- Job: keep rain and dust out between a removable cover and the sloping lower face of a robot's hull.
- The cover is 296 × 118 mm with 22 mm corner radii. The hull's window behind it is 260 × 80 mm with 12 mm radii, on the same centre.
- Eight M5 screws, from that centre: x 0 and ±89 at y ±50, and x ±140 at y 0.
- Each screw passes a steel washer, 5.3 × 9 × 1 mm, which sets the gap between cover and hull at 1 mm. The washers must not drop out while the cover is off.
- Splash water from the wheels, IP54. The cover is opened for service and closed again.
- 40 a year.

The gap is fixed at 1 mm, so the free choice is how much material to squeeze into it. I take 1.5 mm foam: 0.5 mm of squeeze, or a third, which takes up small waves in the cover and the hull.

The outline follows the cover and the inside follows the window. That gives a land of 18 mm at the ends and 19 mm along the long edges.

The eight holes are 8.3 mm, smaller than the 9 mm washers, so the foam grips them. This face of the hull looks downward, so a loose gasket would fall off together with its washers: the foam sheet has an adhesive back, and the gasket is stuck to the hull. So the washers stay in place when the cover comes off. At the end screws 3.9 mm of foam is left outside the hole, which is the narrowest place. It is cut flat by knife from sheet, as 40 a year need no mould.

The part in build123d (millimetres):

```python
"""Lower gasket."""

from math import radians, tan
from build123d import *

FLOOR_Z, CHIN_Z, BROW_Z, TOP_Z = 87, 156, 264, 378
NOSE_Y = 470
UPPER_ANGLE, LOWER_ANGLE = 42, 28
TOP_Y = NOSE_Y - (TOP_Z - BROW_Z) / tan(radians(UPPER_ANGLE))
FLOOR_Y = NOSE_Y - (CHIN_Z - FLOOR_Z) / tan(radians(LOWER_ANGLE))
WINDOW_R = 12
FACETS = {
    "upper": ((TOP_Y + NOSE_Y) / 2, (TOP_Z + BROW_Z) / 2, UPPER_ANGLE, 134, (94, 60)),
    "middle": (NOSE_Y, (BROW_Z + CHIN_Z) / 2, 90, 92, (86, 39)),
    "lower": ((FLOOR_Y + NOSE_Y) / 2, (FLOOR_Z + CHIN_Z) / 2, 180 - LOWER_ANGLE, 118, (89, 50)),
}
PANEL_W = 296
PANEL_R = 22
PANEL_END_SCREW_X = 140
WINDOW_MARGIN = 10
GASKET_T = 1.5
GASKET_HOLE = 8.3  # the foam grips its washers


def pair(pitch, at=(0, 0)):
    """Two points along x."""
    return [(at[0] + s * pitch / 2, at[1]) for s in (-1, 1)]


def panel_screws(facet):
    x, y = FACETS[facet][4]
    return [(k * x, s * y) for s in (-1, 1) for k in (-1, 0, 1)] + pair(2 * PANEL_END_SCREW_X)


def holes(d, points):
    """Round holes, to be taken from a sketch."""
    with BuildSketch() as sketch:
        with Locations(*points):
            Circle(d / 2)
    return sketch.sketch


def facet_openings(facet, screw_hole):
    """The window behind a panel, with the holes for its screws."""
    with BuildSketch() as sketch:
        RectangleRounded(2 * (PANEL_END_SCREW_X - WINDOW_MARGIN), 2 * (FACETS[facet][4][1] - WINDOW_MARGIN), WINDOW_R)
        add(holes(screw_hole, panel_screws(facet)))
    return sketch.sketch


def gasket_outline(facet):
    with BuildSketch() as sketch:
        RectangleRounded(PANEL_W, FACETS[facet][3], PANEL_R)
        add(facet_openings(facet, GASKET_HOLE), mode=Mode.SUBTRACT)
    return sketch.sketch


with BuildPart() as gasket:
    extrude(gasket_outline("lower"), GASKET_T)

result = gasket.part
```
